This is the visible cover of a kettle's lid, 1,000 a year, from a coppersmith's workshop. Take the cover's lower edge as datum. It rests over a neck of 126 mm outside diameter, whose rim comes 3.5 mm above that edge. Beneath it a 1 mm skirt, 122.4 mm across, turns out into a flange that reaches a radius of 66.5 mm; the cover must grip this flange without relying on solder. On top sits a knob with a 15 mm foot and a 5 mm shank, held by a 10 mm washer below. The finished lid weighs 0.3 kg and would lift at about 230 Pa, so the steam of a 1.5 kW plate has to escape below that pressure, inside the skirt.

Copper sheet of 1 mm is spun into a two-tier dome, 136 mm across and 22.5 mm high. The tiers meet in a step at 45 to 47 mm radius, with 2 mm radii that the sheet can follow.

The brim's edge is folded under the skirt's flange on a 1.5 mm outside radius, which just encloses 1 mm of copper. The fold ends at a radius of 64.5 mm, 1.5 mm clear of the neck, so the lid sits on the flange and not on the fold.

Three 6 mm vents lie side by side at a radius of 54 mm, inside the skirt. They total 85 mm², and 1.5 kW of steam passes at about 133 Pa. Grouped like this, they can be turned away from the hand. The top is flat for 16 mm to seat the knob's foot, with a 5.1 mm hole for the shank.

The part in CadQuery (millimetres):

```python
"""Lid dome."""

from math import acos, atan2, cos, sin, sqrt
import cadquery as cq

SHEET = 1  # thickness of the lid's copper
NECK_R = 63
LID_R, LID_H, LID_FLAT_R = 68, 22.5, 8
TIER_R, TIER_Z = 45, 15
STEP_R, STEP_Z, STEP_FILLET = 47, 12.5, 2
BRIM_ARC = 50
HEM_R = 1.5 * SHEET
HEM_END_R = NECK_R + 1.5  # the hem is closed tight on the skirt's flange, and ends clear of the neck
VENTS, VENT_D, VENT_R, VENT_BEARING, VENT_PITCH = 3, 6, 54, 124, 12
SHANK_HOLE = 5.1


def toward(centre, point, distance):
    """The point that lies so far from the centre, in the direction of the other point."""
    return centre + (point - centre).normalized() * distance


def brim_centre():
    apart, inner = step - hem, BRIM_ARC - HEM_R
    spread = acos((apart.Length**2 + inner**2 - BRIM_ARC**2) / (2 * apart.Length * inner))
    angle = atan2(apart.y, apart.x) + spread
    return hem + cq.Vector(cos(angle), sin(angle)) * inner


def fillet_centre(start, centre, radius):
    """Where a line along the riser, through the start, first meets the circle."""
    apart = start - centre
    along = apart.dot(riser)
    return start + riser * (-along - sqrt(along**2 - apart.dot(apart) + radius**2))


def on_brim(r, inset=0):
    """The point (r, z) that lies so far under the outside of the lid's brim."""
    return cq.Vector(r, brim.y + sqrt((BRIM_ARC - inset) ** 2 - (r - brim.x) ** 2))


def in_hem(inset):
    """The point (r, z) where the hem's fold begins, so far under the outside of the brim."""
    return toward(brim, hem, BRIM_ARC - inset)


# Points (r, z) of the lid's section
hem, step, tier = cq.Vector(LID_R - HEM_R, HEM_R), cq.Vector(STEP_R, STEP_Z), cq.Vector(TIER_R, TIER_Z)
brim = brim_centre()
drop = LID_H - TIER_Z
dome_arc = ((TIER_R - LID_FLAT_R) ** 2 + drop**2) / (2 * drop)
dome = cq.Vector(LID_FLAT_R, LID_H - dome_arc)
riser = (step - tier).normalized()
inward = cq.Vector(riser.y, -riser.x)
tier_fillet = fillet_centre(tier + inward * STEP_FILLET, dome, dome_arc - STEP_FILLET)
step_fillet = fillet_centre(step - inward * STEP_FILLET, brim, BRIM_ARC + STEP_FILLET)


def crown_points(inset):
    """Ends and middles of the arcs from the flat to the riser, so far under the outside."""
    a = cq.Vector(LID_FLAT_R, LID_H - inset)
    b = toward(dome, tier_fillet, dome_arc - inset)
    c = tier_fillet - inward * (STEP_FILLET - inset)
    return [
        a,
        toward(dome, (a + b) * 0.5, dome_arc - inset),
        b,
        toward(tier_fillet, (b + c) * 0.5, STEP_FILLET - inset),
        c,
    ]


def brim_points(inset):
    """Ends and middles of the arcs from the riser to the end of the hem."""
    a = step_fillet + inward * (STEP_FILLET + inset)
    b = toward(brim, step_fillet, BRIM_ARC - inset)
    c = in_hem(inset)
    d = in_hem(2 * HEM_R - inset)
    folded = BRIM_ARC - 2 * HEM_R + inset
    e = toward(brim, on_brim(HEM_END_R, 2 * HEM_R), folded)
    return [
        a,
        toward(step_fillet, (a + b) * 0.5, STEP_FILLET + inset),
        b,
        toward(brim, (b + c) * 0.5, BRIM_ARC - inset),
        c,
        cq.Vector(LID_R - inset, HEM_R),
        d,
        toward(brim, (d + e) * 0.5, folded),
        e,
    ]


def draw(section, points):
    """A line to the first point, then arcs through the others."""
    section = section.lineTo(points[0].x, points[0].y)
    for middle, end in zip(points[1::2], points[2::2]):
        section = section.threePointArc(middle, end)
    return section


section = cq.Workplane("YZ").moveTo(0, LID_H)
for points in (
    crown_points(0),
    brim_points(0),
    brim_points(SHEET)[::-1],
    crown_points(SHEET)[::-1],
):
    section = draw(section, points)

lid = (
    section.lineTo(0, LID_H - SHEET)
    .close()
    .revolve(360, (0, 0, 0), (0, 1, 0))
    .faces(">Z")
    .workplane(origin=(0, 0, 0))
    .hole(SHANK_HOLE, SHEET)
)

spot = on_brim(VENT_R)
out = spot - brim
vent = (
    cq.Workplane(cq.Plane(origin=(spot.x, 0, spot.y), xDir=(0, 1, 0), normal=(out.x, 0, out.y)))
    .circle(VENT_D / 2)
    .extrude(-2 * SHEET)
)
for k in range(VENTS):
    bearing = VENT_BEARING + (k - (VENTS - 1) / 2) * VENT_PITCH
    lid = lid.cut(vent.rotate((0, 0, 0), (0, 0, 1), bearing))

result = lid
```
